Needed: the back of an open radial fan that moves air and wood chips at 3,450 rpm. It joins six blades to a hub. 4,000 a year.

- Hub: a 33.6 mm seat behind a 40 mm shoulder. The disc's front face rests on the shoulder.
- Blades: flat, 2 mm thick, spaced evenly, reaching 115 mm from the axis. Each has a tab 30 mm long and 3 mm deep, centred 75 mm from the axis, with 1 mm radii where it joins the blade.
- The fan is put in through a 240 mm opening.
- Fixed bolt heads lie 6.2 mm behind the disc's front face, on a 115 mm circle. Turning parts must clear them by 3 mm.
- The fan is welded, then balanced. Torque 2.1 N m.

The tabs already reach 3 mm behind the front face and leave 3.2 mm to the bolt heads, so the disc must be no thicker than that. I use 2 mm S235. The tabs then stand 1 mm out at the back, where they can be welded.

The disc is 230 mm across. It backs each blade right to its tip, and still passes the opening with 5 mm a side. At 41.5 m/s the rim's own hoop stress is about 7,850 x 41.5² = 13.5 MPa, which is low for this steel.

Six radial slots, 32.4 x 2.4 mm, set the blades' spacing without a jig for each. They are longer than the tab so that the 1 mm radii at its root can drop in. The 34 mm bore slides on the hub's seat with 0.4 mm of play.

It is laser cut in one pass, so bore, rim and slots are true to each other. That leaves less to correct in balancing.

The part in CadQuery (millimetres):

```python
"""Fan disc."""

import cadquery as cq

PLAY = 0.4  # across each fit of cut, drawn or welded pieces
FAN_D = 230
FAN_T = 2
BLADES = 6
TAB_R = 75
TAB_L = 30
BLADE_CORNER = 1
HUB_SEAT_D = 34 - PLAY

result = (
    cq.Workplane("XY")
    .circle(FAN_D / 2)
    .circle((HUB_SEAT_D + PLAY) / 2)
    .extrude(-FAN_T)
    .cut(
        cq.Workplane("XY")
        .polarArray(TAB_R, 0, 360, BLADES)
        .rect(TAB_L + 2 * BLADE_CORNER + PLAY, FAN_T + PLAY)
        .extrude(-FAN_T)
    )
)
```
